Upper front cover of a delivery robot's chassis. It gets kicked. Origin on the floor, under the robot's centre; y back, z up, mm.
- Skin: continues its neighbours' outline, bowed R1500 to y −270, corners R55. It meets the side panels at y −240.5, the pan at z 50, and the top cover at z 199.5, whose lip seal it presses.
- Bumper below: 380 wide, z 25–104, corners R26; slides back 8.
- Two cameras, 80 x 20 x 20, backs at (±62,−228,180), level, 16° outward, field 91° wide, outer lenses 25 from the camera's middle. Panes 88 x 25 x 1.5.
- Light guides, 6 wide: x,z (±86,151), (±150,151), (±167,183), (±180,192). Their boards: y −247, screws x ±87,±145, z 142.
- Sonar M18: x 0, z 129.
- Steel bracket behind: face y −251, holes x ±45,±115, z 118.
- Side brackets: M4 at (±190,−222,179), reached from the sides.
- 600 yearly.

Bowed skin, two camera hollows and many fixings in one piece call for injection moulding. I use ABS, 2.5 mm thick, and draw the mould to the front. At its ends the skin still slopes 38 degrees to the draw, so it releases.

Each camera looks out through a hollow whose window face leans back 15 degrees and turns outward with it. The pane is glued behind the wall, over a 76 × 17 mm opening. The outer lens has 13 mm to the opening's end and needs about 8 for its field.

The bumper passes through an opening 2 mm larger all round. Light slots are 6.4 mm wide, and a fine groove joins them.

Four bosses reach back to the steel bracket and carry kicks to it; four more hold the light boards. They are 6 mm wide with 2.3 mm bores for 2.9 mm screws. Two slotted tabs stand back to the side brackets, where their screws are reached from the sides.

Beside the bumper's opening each lower end hangs down as a free tongue, 13 mm wide at its foot and 16 at z 89, where it is weakest. The skin alone doesn't stand a kick there: 18 N at the foot, 38.5 mm below, give 18 × 38.5 / (16 × 2.5² / 6) = 42 MPa, about where ABS yields. So each tongue has an upright rib behind it at x ±196, 1.5 mm thick, from z 50.5 to 120 and back to y −230.5. When kicked, it comes to rest on the steel base plate (z 70–74), 0.5 mm behind it. The foot then hangs only 19.5 mm below its support, and the rib alone, 16 mm deep through the skin, bears 130 N there: 130 × 19.5 / (1.5 × 16² / 6) = 40 MPa. But the plate's corner is still rounded R45 all the way and would turn the rib aside, so the 130 N hold only once the plate is changed. I therefore ask the plate's designer to keep that round only as far as x ±192, where it clears the bumper, and to run the front edge straight from there at y −230 to x ±202.

CAD program (CadQuery, mm):

```python
"""Fascia."""

import math
import cadquery as cq

SIDES = (-1, 1)
CLEAR = {3: 3.4, 4: 4.5, 5: 5.5, 6: 6.6, 8: 9, 10: 10.5}  # clearance holes, by thread
BOSS_D, BOSS_PILOT = 6, 2.3  # moulded bosses for ST2.9 screws
WALL = 2.5  # all mouldings
RIB_DRAFT = 0.6
RIB_T = 1.5
CHASSIS_X = 221  # half width
CHASSIS_Y = 270  # half length
FRONT_BOW, SIDE_BOW, CHASSIS_R = 1500, 2900, 55
PAN_Z = 25
PAN_TOP = 50
SEAM = 0.5
BAND_Z, BAND_TOP = PAN_TOP + SEAM, 199  # fascia, side panels and rear cover
FASCIA_Y = 240.5
TAB_W, TAB_X, TAB_Y = 18, 190, -222  # the fascia's tabs are screwed from the sides, behind the side panels
WINDOW_AT, WINDOW_YAW, WINDOW_ROLL, SCOOP_LEAN = (70, -254, 179), 16, 3, 15
WINDOW_L, WINDOW_H, WINDOW_RECESS, WINDOW_OPENING = 88, 25, 1, (76, 17)
SCOOP_SIDE_AT, SCOOP_SIDE_YAW = (163, -261, BAND_TOP), -38
SCOOP_FLOOR_AT, SCOOP_CORNER_AT, SCOOP_CORNER_WAY, SCOOP_R = (0, -267, 158), (133, -264, 159), (-0.55, -0.3, 0.8), 4
LIGHT_PATH, LIGHT_BENDS, LIGHT_W = [(86, 151), (150, 151), (167, 183), (180, 192)], [28, 22], 6
LIGHT_FLANGE = 1.5
LIGHT_BOARD_AT = (116, -247, 146)
LIGHT_PITCH = 58
LIGHT_SCREW_DROP = 4
SONAR_Z = 129
SONAR_M = 18
FASCIA_SCREWS = [(s * x, 118) for s in SIDES for x in (45, 115)]  # x and z
FRONT_BRACKET_Y = -251
BUMPER_W = 380
BUMPER_TOP = 104
BUMPER_R = 26
BUMPER_GAP = 2
END_RIB_X, END_RIB_Y, END_RIB_TOP = 196, -230.5, 120  # beside the bumper; they end 0.5 ahead of the straight edge asked of the base plate
COVER_RISE = 13
COVER_BRACKET = (30, 24, 22)
TOP_Z = 192


def sin(degrees):
    return math.sin(math.radians(degrees))


def cos(degrees):
    return math.cos(math.radians(degrees))


def tan(degrees):
    return math.tan(math.radians(degrees))


def across(y):
    """The upright sketch plane at y: x to the right, z up, facing the front."""
    return cq.Workplane("XZ", origin=(0, y, 0))


def beyond(workplane):
    """All the room on the side that the workplane faces."""
    return workplane.rect(1000, 1000).extrude(1000)


def flared(workplane, width, height, length):
    """A rectangular bar that widens by the draft."""
    grow = 2 * length * tan(RIB_DRAFT)
    return workplane.rect(width, height).workplane(offset=length).rect(width + grow, height + grow).loft(ruled=True)


def chassis_plan(inset, z):
    """Bowed ends and sides, joined by four round corners."""
    end, side = cq.Vector(0, CHASSIS_Y - FRONT_BOW, 0), cq.Vector(CHASSIS_X - SIDE_BOW, 0, 0)
    a, b, span = FRONT_BOW - CHASSIS_R, SIDE_BOW - CHASSIS_R, side - end
    along, way = (a * a - b * b + span.Length**2) / (2 * span.Length), span.normalized()
    centre = end + way * along + cq.Vector(way.y, -way.x, 0) * math.sqrt(a * a - along * along)
    p, q = (centre + (centre - bow).normalized() * (CHASSIS_R - inset) for bow in (end, side))
    ring = [(-p.x, p.y), (p.x, p.y), (q.x, q.y), (q.x, -q.y), (p.x, -p.y), (-p.x, -p.y), (-q.x, -q.y), (-q.x, q.y)]
    plan = cq.Workplane("XY", origin=(0, 0, z)).moveTo(*ring[0])
    for stop, radius in zip(ring[1:] + ring[:1], [FRONT_BOW, CHASSIS_R, SIDE_BOW, CHASSIS_R] * 2):
        plan = plan.radiusArc(stop, radius - inset)
    return plan.close()


def skin(inset, low=0, high=260):
    """The room inside the chassis' outer face, less inset."""
    return chassis_plan(inset, low).extrude(high - low)


def leaning(at, yaw):
    """A plane of the right scoop: it faces the front, turned by yaw and leaning back."""
    return cq.Plane(at, xDir=(cos(yaw), sin(yaw), 0), normal=(sin(yaw) * cos(SCOOP_LEAN), -cos(yaw) * cos(SCOOP_LEAN), sin(SCOOP_LEAN)))


def window_plane(side):
    return leaning((side * WINDOW_AT[0], *WINDOW_AT[1:]), side * WINDOW_YAW)


def window_seat(side, deep):
    return cq.Workplane(window_plane(side)).transformed(rotate=(0, 0, side * WINDOW_ROLL), offset=(0, 0, -deep))


def scoops(deeper):
    """The two hollows in front of the depth cameras."""
    faces = [
        window_plane(1),
        leaning(SCOOP_SIDE_AT, SCOOP_SIDE_YAW),
        cq.Plane(SCOOP_FLOOR_AT, xDir=(1, 0, 0), normal=(0, -sin(SCOOP_LEAN), cos(SCOOP_LEAN))),
        cq.Plane(SCOOP_CORNER_AT, normal=SCOOP_CORNER_WAY),
    ]
    hollow = cq.Workplane("XY", origin=(0, -CHASSIS_Y - 25, BAND_TOP - 60)).box(CHASSIS_X, 90, 90, centered=False)
    for face in faces:
        hollow = hollow.intersect(beyond(cq.Workplane(face).workplane(offset=-deeper)))
    creases = hollow.edges().filter(lambda e: sum(abs(f.toLocalCoords(e.Center()).z + deeper) < 1e-4 for f in faces) == 2)
    return creases.fillet(SCOOP_R + deeper).mirror("YZ", union=True)


TAB_FACE = TAB_X + COVER_BRACKET[0] / 2 * tan(RIB_DRAFT)  # at its screw; by its draft it meets the bracket's front edge


def tab(side):
    """An upright, slotted tab that stands back from the fascia's wall."""
    reach, lean = 32, tan(RIB_DRAFT)
    root = cq.Plane((side * (TAB_FACE + WALL / 2), TAB_Y - reach, TOP_Z - COVER_RISE), xDir=(0, 0, 1), normal=(0, 1, 0))
    slot = flared(cq.Workplane(root).workplane(offset=reach - CLEAR[4] / 2), CLEAR[4], 2 * WALL, 10)
    return (
        cq.Workplane(root)
        .rect(TAB_W, WALL + 2 * reach * lean)
        .extrude(reach + 6, taper=RIB_DRAFT)
        .cut(slot)
        .intersect(skin(WALL / 2))
    )


def front_cones(places, y, diameter, draft):
    """Round bars from y to the front, which widen by the draft."""
    length = 30
    cones = [
        cq.Solid.makeCone(diameter / 2, diameter / 2 + length * tan(draft), length, cq.Vector(x, y, z), cq.Vector(0, -1, 0))
        for x, z in places
    ]
    return cq.Workplane(obj=cq.Compound.makeCompound(cones))


def front_bosses(places, y, outer, bore, inset):
    """Bosses that stand back from a front wall, whose inner face lies at inset, as far as y; bored down to the wall."""
    bores = front_cones(places, y, bore, -RIB_DRAFT).intersect(skin(inset))
    return front_cones(places, y, outer, RIB_DRAFT).intersect(skin(inset - WALL / 2)).cut(bores)


def light_outline(width):
    points = [cq.Vector(x, z, 0) for x, z in LIGHT_PATH]
    middle = across(-FASCIA_Y).moveTo(*LIGHT_PATH[0])
    for before, corner, after, radius in zip(points, points[1:], points[2:], LIGHT_BENDS):
        way_in, way_out = (corner - before).normalized(), (after - corner).normalized()
        trim = radius * math.tan(way_in.getAngle(way_out) / 2)
        start, stop = corner - way_in * trim, corner + way_out * trim
        middle = middle.lineTo(start.x, start.y).tangentArcPoint((stop.x, stop.y), relative=False)
    return middle.lineTo(*LIGHT_PATH[-1]).offset2D(width / 2)


def bumper_room(grow, y):
    return (
        cq.Workplane("XZ", origin=(0, y, (PAN_Z + BUMPER_TOP) / 2))
        .rect(BUMPER_W + 2 * grow, BUMPER_TOP - PAN_Z + 2 * grow)
        .extrude(50)
        .edges("|Y")
        .fillet(BUMPER_R + grow)
    )


LIGHT_SCREWS = [(s * LIGHT_BOARD_AT[0] + k * LIGHT_PITCH / 2, LIGHT_BOARD_AT[2] - LIGHT_SCREW_DROP) for s in SIDES for k in SIDES]

room = skin(WALL).cut(scoops(WALL))

# fine groove from one light to the other
line = across(-FASCIA_Y).center(0, LIGHT_PATH[0][1] - 1).rect(2 * LIGHT_PATH[0][0], 1).extrude(40).cut(skin(0.4))

# behind the tongues beside the bumper: they pass a kick on to the base plate
ribs = (
    flared(cq.Workplane("XZ", origin=(END_RIB_X, END_RIB_Y, (PAN_TOP + END_RIB_TOP) / 2)), RIB_T, END_RIB_TOP - PAN_TOP, 30)
    .mirror("YZ", union=True)
    .intersect(skin(WALL / 2, BAND_Z))  # level with the skin's lower edge
)

fascia = skin(0, BAND_Z, BAND_TOP).intersect(beyond(across(-FASCIA_Y + 25))).cut(scoops(0)).cut(room)
for side in SIDES:  # the ends stop at the side panels
    fascia = fascia.cut(cq.Workplane("XY", origin=(side * CHASSIS_X, -FASCIA_Y, 0)).box(80, 40, 2 * BAND_TOP, centered=(True, False, False)))
fascia = fascia.cut(bumper_room(BUMPER_GAP, -FASCIA_Y + 5)).cut(line)

for side in SIDES:
    recess = window_seat(side, WINDOW_RECESS).slot2D(WINDOW_L, WINDOW_H).val()
    opening = window_seat(side, WINDOW_RECESS).slot2D(*WINDOW_OPENING).val()
    fascia = (
        fascia.cut(cq.Workplane(obj=cq.Solid.extrudeLinear(recess, [], cq.Vector(0, -4, 0))))
        .cut(cq.Workplane(obj=cq.Solid.extrudeLinear(opening, [], cq.Vector(0, 4, 0))))
        .union(tab(side))
    )

slots = light_outline(LIGHT_W + 0.4).extrude(40).cut(skin(WALL + LIGHT_FLANGE)).mirror("YZ", union=True)
sonar = across(-FASCIA_Y).center(0, SONAR_Z).circle(SONAR_M / 2 + 0.2).extrude(40)
fascia = (
    fascia.cut(slots)
    .cut(sonar)
    .union(front_bosses(FASCIA_SCREWS, FRONT_BRACKET_Y, BOSS_D, BOSS_PILOT, WALL))
    .union(front_bosses(LIGHT_SCREWS, LIGHT_BOARD_AT[1], BOSS_D, BOSS_PILOT, WALL))
    .union(ribs)
)

result = fascia
```
